At the front of each hollow fork of a driverless stacker sits a tip that finds its way into the pallet and protects a distance sensor. The fork ends in a face 185 mm wide and 25 mm high, where the tip is welded on, flush at top and bottom. The sensor is a smooth barrel, 12 mm in diameter and 50 long. It looks straight ahead on the fork's centreline, 15 mm below the top, and its 4 mm lead runs back into the fork. The pallet's tunnel is 227.5 mm wide with 7 mm of room above the fork. A pallet board may press down with 2.5 kN up to 50 mm ahead of the fork's end. The tip may add up to 100 mm of length; 600 are needed a year.

Strength is no issue here: 2.5 kN x 50 mm = 125 N m on a solid root of 185 x 25 mm is about 6.5 MPa. What matters is a tip that takes knocks and still has room for the sensor. I make it solid, laser-cut from S355 at the fork's full 25 mm.

It is 90 mm long and narrows from 185 to 104 mm, with 25 mm corner radii, so a fork that arrives off-centre is led into the tunnel. Over the last 40 mm the top is milled down at 8°. That lowers the nose by 5.6 mm and nearly doubles the room above it.

A 12.1 mm hole runs right through for sensor and lead, with 4 mm of steel below it. The sensor sits 5 mm back from the nose, out of reach of a flat obstacle. An M5 set screw from above, 47 mm from the nose, clamps it. The shoe is tumbled, then coated with the carriage. Plugs keep the coat out of the sensor's hole and the screw's thread: 0.06 mm on each wall would already take up more than the sensor's 0.1 mm of play.

The model, in FreeCAD:

```python
"""Fork shoe. X runs from the nose, at -1140, back to the fork's end, at -1050; Y = 0 is the fork's centreline; Z is the height above the floor with the fork lowered, its top at 93."""

import FreeCAD as App
import Part
from FreeCAD import Vector
import math

X = Vector(1, 0, 0)
Z = Vector(0, 0, 1)
HEEL_X = 10
FORK_L = 1150
FORK_W = 185
FORK_TOP = 93
FORK_TIP = HEEL_X - FORK_L
SHOE_X, SHOE_LOW, SHOE_TIP, SHOE_RAMP = FORK_TIP + 90, FORK_TOP - 25, 52, (40, 8)  # a solid tip that leads in to the fork's full width; its ramp's length and angle
TIP_SENSOR = (12, 50)
TIP_SENSOR_Z = 78
TIP_SCREW_X = FORK_TIP + 47


def shoe_blank():
    """The fork shoe as cut."""
    corners = [(SHOE_X, FORK_W / 2), (FORK_TIP, SHOE_TIP), (FORK_TIP, -SHOE_TIP), (SHOE_X, -FORK_W / 2)]
    points = [Vector(x, y, SHOE_LOW) for x, y in corners]
    blank = Part.Face(Part.makePolygon(points + points[:1])).extrude(Z * (FORK_TOP - SHOE_LOW))
    nose_edges = [e for e in blank.Edges if abs(e.CenterOfMass.x - FORK_TIP) < 0.01 and e.BoundBox.ZLength > 1]
    return blank.makeFillet(25, nose_edges)


def holes(shape, d, points, way, depth):
    return shape.cut([Part.makeCylinder(d / 2, depth, p, way) for p in points])


run, angle = SHOE_RAMP
drop = run * math.tan(math.radians(angle))
ramp = [
    Vector(FORK_TIP + 2 * run, -FORK_W / 2, FORK_TOP + drop),
    Vector(FORK_TIP - run, -FORK_W / 2, FORK_TOP - 2 * drop),
    Vector(FORK_TIP - run, -FORK_W / 2, FORK_TOP + drop),
]
shoe = shoe_blank()
shoe = shoe.cut(Part.Face(Part.makePolygon(ramp + ramp[:1])).extrude(Vector(0, FORK_W, 0)))
shoe = holes(shoe, TIP_SENSOR[0] + 0.1, [Vector(FORK_TIP, 0, TIP_SENSOR_Z)], X, SHOE_X - FORK_TIP)
shoe = holes(shoe, 5, [Vector(TIP_SCREW_X, 0, FORK_TOP)], -Z, FORK_TOP - TIP_SENSOR_Z)

result = shoe.removeSplitter()
Part.show(result)
```
